An encoder rides on the end of a motor shaft, and its body must be kept from turning without loading its bearings. Datum: shaft axis, in the plane of two fixed posts.

- Posts at (±23, 0) mm, with M3 screws and 7 mm washers.
- Encoder bosses at radius 14.5 mm, at 165 and 345 degrees, with M2.5 screws, in the same plane.
- A 13 mm shaft collar turns through the middle.
- An earth lug 6 mm across occupies (0, 23).
- The shaft may run out by 0.05 mm; the force across it should stay below 3 N.
- Stiff against turning, without play.
- The encoder's angle must be adjustable by at least 3 degrees each way.
- 5,000 a year, endless cycles.

The part has to yield sideways yet stay stiff in rotation, so I make it a flat gimbal in 0.3 mm hard 301 strip, stamped in one stroke.

A floating frame surrounds the shaft. Two slender arms join it to the posts, and two more, square to these, join it to the encoder. Each pair bends one way across the shaft, while torque only pulls and pushes along the arms.

An arm is 1 mm wide and about 15 mm long between its ends: 12EI/L³ = 12 × 193,000 × 0.025 / 15³ = 17 N/mm. With rigid ends a pair gives 34 N/mm, or 1.7 N at 0.05 mm of run-out. Rounded roots of 0.4 mm lower the stress where the arms meet the frame, the encoder's eyes and the two post eyes. At the post eyes the arms bend just as hard at every turn, and a crack could start from a sharp corner, so these four corners have the same 0.4 mm radius as the rest.

The 14 mm bore clears the collar by 0.5 mm. Slots 6.4 mm long at the posts allow 1.5 mm each way, which is 3.7 degrees.

The model, in build123d:

```python
"""Encoder tether. A flat gimbal spring. Two slender arms join the encoder to a floating frame, and two more, square to them, join that to the posts:
each pair bends one way across the shaft (30 N/mm) and takes torque as push and pull. The slots set the commutation angle."""

from math import cos, radians, sin
from build123d import *

M3_CLEAR = 3.4
POST_R = 23
TETHER_T = 0.3
TETHER_D = 21
TETHER_BORE = 14
SLOT_L = 6.4
EYE_WEB = 1.8
ARM_W, ARM_ANGLE, ARM_ENDS, ARM_R = 1, 45, (3, 11), 0.4
ENCODER_SCREW_CLEAR = 2.7
ENCODER_SCREW_R = 14.5
ENCODER_SCREW_ANGLE = 165


def polar(radius, angle):
    return radius * cos(radians(angle)), radius * sin(radians(angle))


def around(radius, count, start=0):
    return [polar(radius, start + k * 360 / count) for k in range(count)]


ENCODER_SCREWS = around(ENCODER_SCREW_R, 2, ENCODER_SCREW_ANGLE)

post, screw = polar(POST_R, -ARM_ANGLE), polar(ENCODER_SCREW_R, ENCODER_SCREW_ANGLE - ARM_ANGLE)
(post_end, screw_end), hub = ARM_ENDS, TETHER_D / 2
with BuildSketch() as half:
    Polygon((0, 0), polar(hub, -ARM_ANGLE), (post[0] - 1.5 * ARM_W, post_end), (post[0] + 1.5 * ARM_W, post_end), (post[0] + 1.5 * ARM_W, post_end + 4),
            (screw_end + 2, screw[1] + 1.5 * ARM_W), (screw_end, screw[1] + 1.5 * ARM_W), (screw_end, hub), (0, hub), align=None)
    with Locations(post):
        Rectangle(ARM_W, post_end - post[1], align=(Align.CENTER, Align.MIN))
        SlotOverall(SLOT_L + 2 * EYE_WEB, M3_CLEAR + 2 * EYE_WEB, rotation=90 - ARM_ANGLE)
    with Locations(screw):
        Rectangle(screw_end - screw[0], ARM_W, align=(Align.MIN, Align.CENTER))
        Circle(ENCODER_SCREW_CLEAR / 2 + EYE_WEB)
    # Both ends of every arm are rounded; only the post eye's own smooth joints, 3.8 mm from the post, are passed over
    fillet([v for v in half.vertices() if Vector(v).length > hub + 0.1 and (Vector(v) - Vector(post)).length > SLOT_L / 2 + EYE_WEB - 1], ARM_R)
with BuildPart() as tether:
    with BuildSketch():
        Circle(hub)
        with PolarLocations(0, 2, ARM_ANGLE):
            add(half.sketch)
        Circle(TETHER_BORE / 2, mode=Mode.SUBTRACT)
        with PolarLocations(POST_R, 2):
            SlotOverall(SLOT_L, M3_CLEAR, rotation=90, mode=Mode.SUBTRACT)
    extrude(amount=TETHER_T)
    with Locations(*ENCODER_SCREWS):
        Hole(ENCODER_SCREW_CLEAR / 2)

result = tether.part
```
